- Four of these hang a drone's liquid tank between its legs.
- Datum: the leg's axis. The leg is a round aluminium tube, 18 mm across, leaning 20 degrees. It has no hole here, and the height is set by sliding at assembly.
- The tank's side runs parallel to the leg. Two flat bosses face it, 12 mm from the axis and 19.5 mm to each side of it, with M4 threads. Their screws go in from the leg's side, with heads 7.6 mm across.
- Away from the tank there is free room.
- Load: full tank, pump and two battery packs in a 3 g landing, 125 N downward per clamp.
- The tank comes off often for washing; the clamp stays on the leg.
- Pesticide and fertiliser.
- Yearly: 12,000.

The clamp has the same section all along the leg, so I extrude it in 6063-T6 and saw it 26 mm long. The profile is extruded with a bridge across the slit, which keeps the bore true. The bridge is then milled away.

The ring has an 18 mm bore and a 2.5 mm wall. On the tank's side it merges into a plate 3 mm thick and 51 mm wide, whose face lies 12 mm from the axis, flat on both bosses. The 4.5 mm holes stand clear of the ring, so a key reaches the M4 heads.

Opposite, two M3 screws close a 3 mm slit. One lug is drilled and the other, 4.5 mm thick, is tapped, so there are no nuts to lose. The drilled lug is 3 mm thick, and the screws pull on it 4.4 mm out from its root. At 1 N m each it would see about 380 MPa and bend, as the alloy yields at 170 MPa. So the screws are tightened to 0.3 N m, with threadlocker, as that is light for an M3. Each then pulls with about 0.5 kN, and the lug sees about 113 MPa. With a friction of 0.15 the pair holds about 300 N, against 117 N along the leg.

The part in OpenSCAD (millimetres):

```openscad
// Tank clamp.

$fn = 96;

CLEAR = [[3, 3.4], [4, 4.5]];  // clearance holes
PITCH = [[3, 0.5]];
LEG_D = 18;
TANK_CLAMP_L = 26;
TANK_PAD = 12;
TANK_SCREW_Y = 19.5;
PINCH_X = 15;
PINCH_Z = 7;
PINCH_HEAD = 4.5;
PINCH_TAIL = 6;
PINCH_END = 19;
SLIT = 3;
eps = 0.01;

// With its 118 degree point.
module drilled_hole(d, depth) {
    r = d / 2;
    rotate_extrude()
        polygon([[0, -eps], [r, -eps], [r, depth], [0, depth + r / tan(59)]]);
}

// A thread is plain, at its major diameter.
module tapped(size, depth) {
    pitch = lookup(size, PITCH);
    drilled_hole(size - pitch, depth + 3 * pitch);
    translate([0, 0, -eps])
        cylinder(d = size, h = depth + eps);
}

module tank_clamp_holes() {
    for (y = [TANK_SCREW_Y, -TANK_SCREW_Y])
        translate([-TANK_PAD, y, 0])
            rotate([0, 90, 0])
                drilled_hole(lookup(4, CLEAR), 4);

    for (z = [PINCH_Z, -PINCH_Z]) {
        translate([PINCH_X, -PINCH_HEAD, z])
            rotate([-90, 0, 0])
                drilled_hole(lookup(3, CLEAR), PINCH_HEAD - 1);
        translate([PINCH_X, PINCH_TAIL, z])
            rotate([90, 0, 0])
                tapped(3, PINCH_TAIL - 0.2);
    }
}

module tank_clamp_section() {
    difference() {
        union() {
            circle(r = LEG_D / 2 + 2.5);
            translate([-TANK_PAD, -TANK_SCREW_Y - 6])
                square([3, 2 * (TANK_SCREW_Y + 6)]);
            translate([0, -PINCH_HEAD])
                square([PINCH_END, PINCH_HEAD + PINCH_TAIL]);
        }
        circle(d = LEG_D);
        translate([0, -SLIT / 2])
            square([PINCH_END + eps, SLIT]);
    }
}

difference() {
    translate([0, 0, -TANK_CLAMP_L / 2])
        linear_extrude(height = TANK_CLAMP_L)
            tank_clamp_section();
    tank_clamp_holes();
}
```
